In a palletizing robot a crank pulls the forearm through a push rod, and this pin joins the two. The crank's eye has a seat 110 mm across and 26 mm deep, with eight M12 screws from behind on an 84 mm circle that reach 16.5 mm into whatever sits there. From the eye's face outward, an 85 mm lip seal runs within the first 17 mm, then come two 32014 taper bearings (70 mm bore) whose far end lies at 73 mm and which are clamped by a plate with three M10 on 44 mm; the rod loads the pin with up to 67 kN, 29 mm out from the face, in both directions, and 200 are made a year.

The pin is overhung, so bending where it leaves the crank decides it. 67 kN × 29 mm is 1.9 kN m, which on 85 mm gives 32 MPa. That is easy for tempered 42CrMo4, even reversing.

A pressed pin would have to be driven out for service. I give this one a flange that fills the 110 mm seat and is pulled in by the eight screws. If they alone held the moment at the seat's floor, 3.7 kN m, the worst would carry about 22 kN, well within a high-grade M12.

It is turned from both ends out of tempered bar. The seal's land is 85 mm, with a lead-in for the lip, and is induction hardened. The journal is ground to 69.98 mm so that the cones slide on. It stops at 72.5 mm, half a millimetre short of the bearing, so the plate clamps the cones and not the pin. Both shoulders have a 1.2 mm root radius.

The part in FreeCAD (millimetres):

```python
"""Crank pin."""

import FreeCAD as App
import Part
from FreeCAD import Vector
import math

SNUG = 0.02
ROOT = 1.2  # the radius at the foot of a pin's shoulder, inside the bearing's own
RAMP = (2.5, 4.5)  # a seal's land, and its lead-in to DIN 3760: rise, length
PITCH = {10: 1.5, 12: 1.75}


def polar(r, degrees):
    return r * math.cos(math.radians(degrees)), r * math.sin(math.radians(degrees))


def root_arc(r, z):
    """The radius in the corner between a land and the shoulder below it."""
    back = ROOT * (1 - math.sqrt(0.5))
    return Part.Arc(Vector(r + ROOT, 0, z), Vector(r + back, 0, z + back), Vector(r, 0, z + ROOT)).toShape()


def ring(z, d, count):
    """Places on a circle of diameter d: so many, evenly spaced and straddling x."""
    return [Vector(*polar(d / 2, (k + 0.5) * 360 / count), z) for k in range(count)]


def tapped(places, way, m, depth, drill=None):
    """Threads that run into the metal along way, each with its drill's flat end beyond."""
    drill = drill or depth + 3 * PITCH[m]
    core = m / 2 - PITCH[m] / 2
    return [Part.makeCylinder(m / 2, depth, p, way).fuse(Part.makeCylinder(core, drill - depth, p + way * depth, way))
            for p in places]


def blind(places, way, m, engaged):
    """Threads that end inside the metal, no deeper than their screws need."""
    return tapped(places, way, m, engaged + 1.75 * PITCH[m], engaged + 3.5 * PITCH[m])


LARGE_BORE, LARGE_T = 70, 25  # taper roller bearing 32014, ISO 355
LARGE_SEAL = (85, 110, 10)
HEAVY_COLLAR, HEAVY_SPACER = 17, 6  # the push rod's foot, which turns on this pin
HEAVY_PIN_END = HEAVY_COLLAR + 2 * LARGE_T + HEAVY_SPACER
WASHER_SCREW = 10
END_CIRCLE = 44
END_SCREWS = 3
END_PLAY, END_THREAD = 0.5, 24  # a pin ends short of its washer, so that the screw clamps
CRANK_EYE_T = 52
CRANK_SEAT, CRANK_CIRCLE, CRANK_SCREWS, CRANK_HEAD = (110, 26), 84, 8, 12.5  # the pin's flange: diameter, depth
LARGE_JOURNAL = LARGE_BORE - SNUG
LEAD = 1  # chamfer at both ends

bottom, top = -CRANK_SEAT[1], HEAVY_PIN_END - END_PLAY
flange_r = (CRANK_SEAT[0] - SNUG) / 2
seal_r = LARGE_SEAL[0] / 2
journal_r = LARGE_JOURNAL / 2
rise, length = RAMP

# half section (r, z), turned about z
section = Part.Wire([
    Part.makePolygon([
        Vector(journal_r, 0, HEAVY_COLLAR + ROOT),
        Vector(journal_r, 0, top - LEAD),
        Vector(journal_r - LEAD, 0, top),
        Vector(0, 0, top),
        Vector(0, 0, bottom),
        Vector(flange_r - LEAD, 0, bottom),
        Vector(flange_r, 0, bottom + LEAD),
        Vector(flange_r, 0, 0),
        Vector(seal_r + ROOT, 0, 0),
    ]),
    root_arc(seal_r, 0),
    Part.makePolygon([
        Vector(seal_r, 0, ROOT),
        Vector(seal_r, 0, HEAVY_COLLAR - length),
        Vector(seal_r - rise, 0, HEAVY_COLLAR),
        Vector(journal_r + ROOT, 0, HEAVY_COLLAR),
    ]),
    root_arc(journal_r, HEAVY_COLLAR),
])
piece = Part.Face(section).revolve(Vector(0, 0, 0), Vector(0, 0, 1), 360)

seats = (tapped(ring(top, END_CIRCLE, END_SCREWS), Vector(0, 0, -1), WASHER_SCREW, END_THREAD)
         + blind(ring(bottom, CRANK_CIRCLE, CRANK_SCREWS), Vector(0, 0, 1), 12,
                 30 + CRANK_HEAD + CRANK_SEAT[1] - CRANK_EYE_T))

result = piece.cut(seats)
Part.show(result)
```
